A forked finger guides the edge of a car-body panel as a gripper comes down on it. This bracket hangs the finger from the gripper's frame.

Take the first beam screw as zero, x along the beam, z up.

- The beam is a 50 mm square tube with a 4 mm wall. M8 × 16 screws come out through its side face at (0, 0) and (−22, 0), at mid-height. Their heads are inside the tube.
- A 50 mm square post is welded to the same face. It covers x = 16 to 66, from z = −25 upward.
- The finger is 15 mm thick and lies against the bracket on the beam's side, below the beam. It has M8 threads at (16, −165) and (−8, −165).
- The finger's tips are 353 mm below zero. The panel can push them sideways, along the beam, with 200 N.
- 1,500 a year, painted.

The beam's face and the finger's face lie in one plane, so a flat plate joins them without a bend. It is laser-cut from 15 mm S235.

The thickness comes from the beam screws. With their heads inside the tube, their M8 threads are in this plate. Past the 4 mm wall the screws reach 12 mm into it, one and a half diameters. The finger's two screws pass through 9 mm holes at the foot.

Between head and foot the plate narrows to a neck 26 mm wide. Its top is about 252 mm above the finger's tips, so a 200 N push gives 200 × 252 / 1,690 mm³ = 30 MPa. At the beam the same push makes about 71 N m, or 3.2 kN at each of the two screws. At a friction of 0.15 that needs at least 22 kN of clamping in each, which a class 12.9 M8 can give.

The head ends 3 mm short of the post. A short lug stands out just above the neck. The corners are rounded to 3 mm.

The model, in CadQuery:

```python
"""Fork bracket. Its x and y run as the brief's x and z, but the first beam screw is at (-176, -165). The face at z = 15 lies on the beam."""

import cadquery as cq

CLEAR = {3: 3.4, 4: 4.5, 5: 5.5, 6: 6.6, 8: 9, 10: 11, 12: 13.5, 16: 17.5, 20: 24}

FRAME_Z = -165
FORK_SCREWS = (-176, -198)
BLADE_T = 15
FORK_FOOT = [(-160, -330), (-184, -330)]
FORK_BRACKET = [(-163, -148), (-212, -148), (-212, -228), (-198, -236), (-198, -345), (-146, -345),
                (-146, -314), (-172, -308), (-172, -266), (-143, -262), (-143, -236), (-163, -228)]

result = (
    cq.Workplane("XY")
    .polyline(FORK_BRACKET)
    .close()
    .extrude(BLADE_T)
    .edges("|Z")
    .fillet(3)
    .faces(">Z")
    .workplane(origin=(0, 0, BLADE_T))
    .pushPoints(FORK_FOOT)
    .hole(CLEAR[8])
    .faces(">Z")
    .workplane(origin=(0, 0, BLADE_T))
    .pushPoints([(x, FRAME_Z) for x in FORK_SCREWS])
    .hole(8)
)
```
